A glass encoder disc has to ride on the tail of a small servo motor's shaft at up to 3,030 rpm, and come off again whenever the brake beneath it is serviced. Measure z upward from the top of the retaining ring on the shaft; that ring is 20 mm across. The tail is 14.97 mm in diameter and ends at z = 6.4. The disc has a 19 mm bore, is 40 mm across and 1 mm thick, and its underside belongs at z = 5.4. A read head's face hangs at z = 7.4, over a track 17 mm from the axis. The load is only the disc's own few grams. Make 9,000 a year.

The disc must run true and sit at a fixed height, so both of its seats should come from one lathe setting with the bore. I turn the hub from 6061.

It stands on the retaining ring, which sets the height without measuring: 5.4 mm of hub puts the disc 1 mm under the read head. A spigot of 18.94 mm, 1 mm high, centres the disc and leaves 0.06 mm on the diameter for glue. The body is 27 mm across, so the glass rests on a 4 mm wide shoulder.

One M2 set screw through the side grips the shaft, and loosening it frees hub and disc together. The wall there is 6 mm thick, so a 5 mm screw lies wholly inside and nothing sticks out at speed. The 15 mm bore slides on the tail with 0.03 mm of play.

CAD program (build123d, mm):

```python
"""Small encoder hub, drawn where it sits in its joint: the top of the retaining ring lies at z = 19.1 here."""

import math
from collections import namedtuple
from build123d import *

BOND = 0.06  # glue line, on the diameter
PITCH = {2: 0.4, 2.5: 0.45, 3: 0.5, 4: 0.7, 5: 0.8, 6: 1, 8: 1.25}


class Joint:
    """What both sizes share, and what follows from a size's own numbers."""
    wall = 4.2
    cap_wall, cap_lip, cap_pocket_d = 2, 3, 6.6
    gasket_t, gasket_w, gasket_squeeze = 2, 3.2, 0.7  # self-adhesive foam: spacers, board and cap stray by 0.3 together
    ring_t, ring_slit = 0.5, 0.5
    band_t, band_stretch, band_squeeze, band_room = 2, 0.8, 0.4, 4.3
    spacer_h, board_t = 20, 1.6
    star_lift, star_t, star_arms = 6, 1.5, 4
    shim_t, end_play, washer_h = 0.2, 0.08, 0.6  # the shim over the rear bearing is picked for this end play
    way_floor, notch_w = -9, 9  # wire ways

    def __init__(j):
        j.flange_top = j.flange_t - j.out
        j.plate_screw = j.screw + 1
        j.step_z = j.flange_top - j.land
        j.pilot_z = -j.out - j.pilot_h
        j.web_z = j.pilot_z + j.screw + 1
        j.recess = j.pilot_h + 0.7
        j.spigot_d = 2 * j.r - 4
        j.ring_z = j.gear_z0 + j.spline_h
        j.front_z = j.gear_z1 + j.seal_w + 1
        j.hub_top = j.front_z + j.bearing_w
        j.stack_z0 = j.hub_top + 1
        j.stack_z1 = j.stack_z0 + j.stack
        j.rear_z = j.stack_z1 + j.winding_h + 1.5
        j.shim_z = j.rear_z + j.bearing_w
        j.lip_z = j.shim_z + j.shim_t + j.washer_h
        j.lip_top = j.lip_z + 1.1
        j.track_d = j.shaft_d - 1
        j.star_z = j.plate_top + j.star_lift
        j.star_bore = j.tail_d  # held by its wave spring alone, so that it slips when the pin catches it at speed
        j.clip_z = j.star_z + j.star_t + j.wave_h
        j.clip_top = j.clip_z + j.clip_t
        j.board_z = j.plate_top + j.spacer_h
        j.board_top = j.board_z + j.board_t
        j.disc_z = j.board_z - 5.5
        j.magnet_z = j.board_z - 4
        j.tube_top = j.board_top + 1.4
        j.neck_d = j.tube_d - 0.3
        j.magnet_bore, j.magnet_d = j.tube_d + 3, j.tube_d + 10
        j.journal_d = j.tube_d + 5
        j.bush_d = j.journal_d + 2
        j.bush_key = polar(j.bush_d / 2 - 0.1, j.key_angle)
        j.cam_z = j.gear_z0 + 0.8
        j.shaft_z0 = j.cam_z + 3.5
        j.cam_top = j.gear_z1 - 6
        j.port_angles = [side + a for side in (90, 270) for a in j.port_fan]


class Small(Joint):
    """Axes 4 to 6."""
    name = "Small"
    r, port_r, out, side = 38.5, 37.5, 48.5, 46.15
    rim_z, slant, flare_up, flare_down = 23, 22, 50, 42.5
    top, top_tilt, crown_r, corner_r = 55, 0, 22, 37
    cap_pads = ((46, 31, 0.3, 0.5), (10, 41, 0.5, 1))  # the panel and the rib on its back: wide, top, proud at the foot, and more above
    flange_t, land, skirt_z, shoulder_z = 2.5, 0.8, -42.5, -41
    screw, port_pcd, port_fan, port_screw_l = 3, 64, (-54, -18, 18, 54), 10
    post_r, posts = 30, {60: 13, 180: 13, 300: 13}
    pilot_d, pilot_h, keyhole_d, twist = 54, 6, 7.4, 10
    lock_z, lock_in, lock_screw_l = 3.2, 2.5, 12
    gear_size, gear_d, gear_z0, gear_z1, flex_d = 14, 70, -45.5, -22, 36
    gear_pcd, gear_screws, gear_screw_l = 64, 8, 22
    spline_d, spline_h, spline_pcd, spline_screw_l = 50, 7, 44, 10
    bearing, shaft_d, bearing_d, bearing_w, race_d, seal_d, seal_w = 6803, 17, 26, 5, 19.9, 22, 3
    stator_d, gap_d, stack, winding_h, hub_d, rotor_bore = 52, 30, 14, 4, 31, 20
    shaft_bore, cam_bore, cam_flats, tail_d, tube_d, tube_bore, tube_seal_d = 12.5, 15, 14.2, 15, 12, 10, 19
    seat_z, plate_top, plate_d, plate_screws, plate_screw_l = 4, 10, 67, (35, 155, 275), 12
    pockets, pocket_r, pocket_w, pocket_z = ((50, 95), (170, 260), (290, 328)), 31.2, 4.4, -9
    pin_r, pin_angle, star_r, lead_angle, way_w, way_top, plug_way = 29.5, 112, 26.8, 228, 18, 21, 36.2
    board_d, board_flat, disc_d, key_angle, tie_z = 67, 26, 40, 180, 43
    sockets = ((14, -2, 90), (0, 20, 0))  # the first pin of each bus socket, and the way its rows run
    shim_bore, preload = 21, 50  # N on the bearings; the gear thrusts with up to 40 either way
    star_arm = (6, 4.4, 2)  # caught at full speed it takes 0.06 J with 890 MPa
    pin_seat = 4  # the pin runs in the plate itself
    wave_kind, wave_force, wave_h = "wave washer", 110, 0.6  # the star slips at 0.3 N m, 31 at the joint
    clip_d, clip_t, clip_w, bundle_d = 14.3, 1, 1.15, 2.6  # groove to DIN 471, 1.1 H13
    bus_pins = [*["+48V"] * 2, *["GND"] * 2, "RS485_A", "RS485_B"]
    rated, peak, rated_amps, peak_amps = 11, 28, 1.8, 4.5  # the gear passes 77 %


SMALL = Small()


class Holes(namedtuple("Holes", "plane points d depth kind pitch", defaults=("drill", None))):
    """Like holes that go into a face against its normal. kind: drill, ream, tap or flat."""

    @property
    def thread_pitch(self):
        return self.pitch or PITCH[self.d]

    @property
    def drill_depth(self):
        return self.depth + 3 * self.thread_pitch

    @property
    def mouths(self):
        return [self.plane.from_local_coords(p) for p in self.points]


def polar(r, angle):
    return r * math.cos(math.radians(angle)), r * math.sin(math.radians(angle))


def back_face(r, z):
    """Looks toward -x, r from the axis, with its origin at the level z."""
    return Plane((-r, 0, z), x_dir=(0, -1, 0), z_dir=(-1, 0, 0))


def corners(profile):
    """(radius, z) of a turned profile that is given as (diameter, z) or (diameter, z, chamfer)."""
    points, out = [Vector(p[0] / 2, p[1]) for p in profile], []
    for k, (p, given) in enumerate(zip(points, profile)):
        beside = (points[k - 1], points[(k + 1) % len(points)])
        out += [p + (q - p).normalized() * given[2] for q in beside] if len(given) > 2 else [p]
    return [(round(p.X, 4), round(p.Y, 4)) for p in out]


def half_section(profile):
    with BuildSketch(Plane.XZ) as section:
        Polygon(*corners(profile), align=None)
    return section.sketch


def rod(d, z0, z1, mode=Mode.ADD):
    with Locations((0, 0, (z0 + z1) / 2)):
        Cylinder(d / 2, abs(z1 - z0), mode=mode)


def drill(*patterns):
    for h in patterns:
        with Locations(h.plane), Locations(*h.points):
            rod(h.d, 0, -h.depth, Mode.SUBTRACT)
            if h.kind == "tap":
                rod(h.d - h.thread_pitch, 0, -h.drill_depth, Mode.SUBTRACT)


def turned(profile, *patterns):
    with BuildPart() as piece:
        revolve(half_section(profile), Axis.Z)
        drill(*patterns)
    return piece.part


def encoder_hub_profile(j):
    z0, top = j.clip_top, j.disc_z + 1
    return [(j.tail_d, z0), (j.tail_d + 12, z0), (j.tail_d + 12, j.disc_z), (j.tail_d + 4 - BOND, j.disc_z), (j.tail_d + 4 - BOND, top, 0.3), (j.tail_d, top)]


def encoder_hub_tap(j):
    """A set screw holds the hub, so that it comes off for the brake's star and spring."""
    return Holes(back_face(j.tail_d / 2 + 6, (j.clip_top + j.disc_z) / 2), [(0, 0)], 2, 6.2, "tap")


result = turned(encoder_hub_profile(SMALL), encoder_hub_tap(SMALL))
```
